- Covers the outer end of a small aluminium belt pulley on a motor shaft, so that sleeves and fingers meet a smooth face.
- Datum: the pulley's outer end face.
- Pulley: end flange 39 mm across, bore 6 H7 open at this face. The motor shaft ends 4.5 mm below the face.
- Turns with the pulley at up to 5,300 rpm and must not work loose as the motor warms.
- The pulley can be handled by itself on the bench before it goes on the motor.
- The cap need not come off again.
- Six per machine, 60 a year; dry indoor use.

The open end of the pulley's own bore is the one place to hold on to, and it is already on the axis. The cap therefore has a plug, 6.04 mm across and 4 mm long, pressed into the 6 mm bore. It stops 0.5 mm short of the shaft. The first 0.5 mm tapers to 5.4 mm to start it straight.

Pressing is done with the pulley alone on an anvil, so the motor's bearings never feel the force. The cap is 6061 like the pulley: both grow alike with heat, and the press fit keeps its grip.

The head matches the 39 mm flange, so no edge stands out. It has a 2 mm straight rim, then slopes in to a nearly flat face 5.5 mm above the pulley. All of it is turned from bar, and the head is painted white.

The model, in CadQuery:

```python
"""Pulley cap. z runs outward along the shaft, and the pulley's outer end face lies at z = 47.5."""

import cadquery as cq

LEAD_IN = 0.5
TEETH_Z = (29, 46)
FLANGE_T = 1.5
SMALL_CAP_D = 39
CAP_PLUG_L = 4
CAP_PRESS = 0.04
MOTOR_SHAFT = 6

SMALL_TOP, PLUG_R = TEETH_Z[1] + FLANGE_T, (MOTOR_SHAFT + CAP_PRESS) / 2
PULLEY_CAP = [(0, SMALL_TOP - CAP_PLUG_L), (2.7, SMALL_TOP - CAP_PLUG_L), (PLUG_R, SMALL_TOP - CAP_PLUG_L + LEAD_IN), (PLUG_R, SMALL_TOP), (SMALL_CAP_D / 2, SMALL_TOP),
              (SMALL_CAP_D / 2, 49.5), (SMALL_CAP_D / 2 - 3, 52), (9, 53), (0, 53)]

result = cq.Workplane("XZ").polyline(PULLEY_CAP).close().revolve(360, (0, 0), (0, 1))
```
